This is the rotating housing of a robot's hub motor. Sizes run along the axis from its open face, z 0.

- Tyre: bonded on, bore 142.2 mm, z 0 to 50.
- Magnet ring: bonded inside, 125.94 mm outside, z 8 to 40, clocked by a 3 mm pin at z 37 and 120 degrees. It runs 0.5 mm from a fixed stator.
- Fixed brake: 110 mm across, z 45 to 63. Its rotor hub sits at z 64, with three M4 threads on a 60 mm circle.
- Bearing: 35 x 10 mm, z 64 to 74, on an axle that ends at 74.
- Cover on the open face: spigot 125.94 x 2 mm; six 4.5 mm holes on a 134 mm circle, at 10, 60, 120, 180, 240 and 300 degrees.
- The robot's skin begins at z 83.5.
- Load 700 N on the tyre; torque 24 N m.
- Damp floors. 600 a year.

The 0.5 mm air gap decides the process. I turn the drum from 6061-T6 bar, and cut tyre seat, magnet bore and bearing seat in one chucking so that they share an axis.

The wall runs from the 126 mm bore to the 142 mm tyre seat. That is 8 mm, so the M4 cover threads on the 134 mm circle keep 2 mm of metal on each side. Behind the magnets the bore steps down to 122 mm, which still clears the brake by 6 mm all round. A 146 mm lip stops the tyre at z 50.

The floor is 7 mm thick and takes three countersunk screws for the brake rotor. The bearing seat is 34.98 mm, a press fit for the turning outer ring. A closed dome over the axle's end keeps water out and ends at z 78, 5.5 mm inside the skin.

The model, in FreeCAD:

```python
"""Drum."""

from math import cos, radians, sin
import FreeCAD as App
import Part
from FreeCAD import Vector

CLEAR = {3: 3.4, 4: 4.5, 5: 5.5, 6: 6.6, 8: 9}  # clearance holes, ISO 273
PITCH = {3: 0.5, 4: 0.7, 5: 0.8, 6: 1, 8: 1.25, 22: 1, 24: 1}
SINK = {3: 6.72, 4: 8.96}  # head diameters, ISO 10642
LEAD_IN = 0.5
TYRE_W = 50
BEARING_D = 35
BEARING_W = 10
BEARING_RELIEF = 29
BEARING_SEAT = BEARING_D - 0.02  # N6 for the turning outer rings, which go in with retaining compound: tight up to 67 C, and bonded beyond
DRUM_D, DRUM_BORE, DRUM_STEP_D, DRUM_LIP_D, DRUM_FLOOR, DRUM_FACE = 142, 126, 122, 146, 64, 71
DRUM_LIP, DRUM_FACE_D = 3, 132
DOME_D, DOME_TOP_D, DRUM_L, DRUM_RELIEF = 48, 42, 78, 1.5
COVER_PCD, COVER_SCREWS, COVER_ODD, COVER_TAP, COVER_DRILL = 134, 6, 10, 10, 13  # one screw is 10 degrees out of step, so the cover fits one way
STACK_Z1 = 40
ROTOR_PCD = 60
CLOCK_TURN = 120
CLOCK_D = 3
CLOCK_L = 6
CLOCK_SEAT = CLOCK_D - 0.02
MAGNET_CLOCK_Z = STACK_Z1 - 3


def ring(d, count, start=0):
    """Places on a bolt circle."""
    return [(d / 2 * cos(radians(start + k * 360 / count)), d / 2 * sin(radians(start + k * 360 / count))) for k in range(count)]


def half_section(points):
    """A turned piece's half section, from (diameter, z) points."""
    corners = [Vector(d / 2, 0, z) for d, z in points]
    return Part.Face(Part.makePolygon(corners + corners[:1]))


AXLE_TIP = DRUM_FLOOR + BEARING_W
ROTOR_SCREWS = ring(ROTOR_PCD, 3)
COVER_HOLES = ring(COVER_PCD, 1, COVER_ODD) + ring(COVER_PCD, COVER_SCREWS)[1:]
RADIAL = Vector(cos(radians(CLOCK_TURN)), sin(radians(CLOCK_TURN)), 0)  # points outward through the clocking pins
MAGNET_CLOCK = RADIAL * (DRUM_BORE / 2) + Vector(0, 0, MAGNET_CLOCK_Z)
DRUM_OUTSIDE = [(DRUM_D - 2 * LEAD_IN, 0), (DRUM_D, LEAD_IN), (DRUM_D, TYRE_W), (DRUM_LIP_D, TYRE_W)]
DRUM_FRONT = [(DRUM_LIP_D, TYRE_W + DRUM_LIP), (DRUM_FACE_D, TYRE_W + 2 * DRUM_LIP), (DRUM_FACE_D, DRUM_FACE - 3), (DRUM_FACE_D - 6, DRUM_FACE), (DOME_D, DRUM_FACE), (DOME_TOP_D, DRUM_L)]
DRUM_INSIDE = [(BEARING_RELIEF, AXLE_TIP + DRUM_RELIEF), (BEARING_RELIEF, AXLE_TIP), (BEARING_SEAT, AXLE_TIP), (BEARING_SEAT, DRUM_FLOOR + LEAD_IN), (BEARING_D + 2 * LEAD_IN, DRUM_FLOOR),
               (DRUM_STEP_D, DRUM_FLOOR), (DRUM_STEP_D, STACK_Z1), (DRUM_BORE, STACK_Z1), (DRUM_BORE, LEAD_IN), (DRUM_BORE + 2 * LEAD_IN, 0)]

section = half_section([*DRUM_OUTSIDE, *DRUM_FRONT, (0, DRUM_L), (0, AXLE_TIP + DRUM_RELIEF), *DRUM_INSIDE])
drum = section.revolve(Vector(0, 0, 0), Vector(0, 0, 1), 360)

for x, y in COVER_HOLES:
    drum = drum.cut(Part.makeCylinder(4 / 2, COVER_TAP, Vector(x, y, 0)))
    drum = drum.cut(Part.makeCylinder((4 - PITCH[4]) / 2, COVER_DRILL, Vector(x, y, 0)))

for x, y in ROTOR_SCREWS:
    top = Vector(x, y, DRUM_FACE)
    down = Vector(0, 0, -1)
    drum = drum.cut(Part.makeCylinder(CLEAR[4] / 2, DRUM_FACE - DRUM_FLOOR, top, down))
    drum = drum.cut(Part.makeCone(SINK[4] / 2, 0, SINK[4] / 2, top, down))

drum = drum.cut(Part.makeCylinder(CLOCK_SEAT / 2, 3 * CLOCK_L, MAGNET_CLOCK - RADIAL * (3 * CLOCK_L / 2), RADIAL))

result = drum.removeSplitter()
Part.show(result)
```
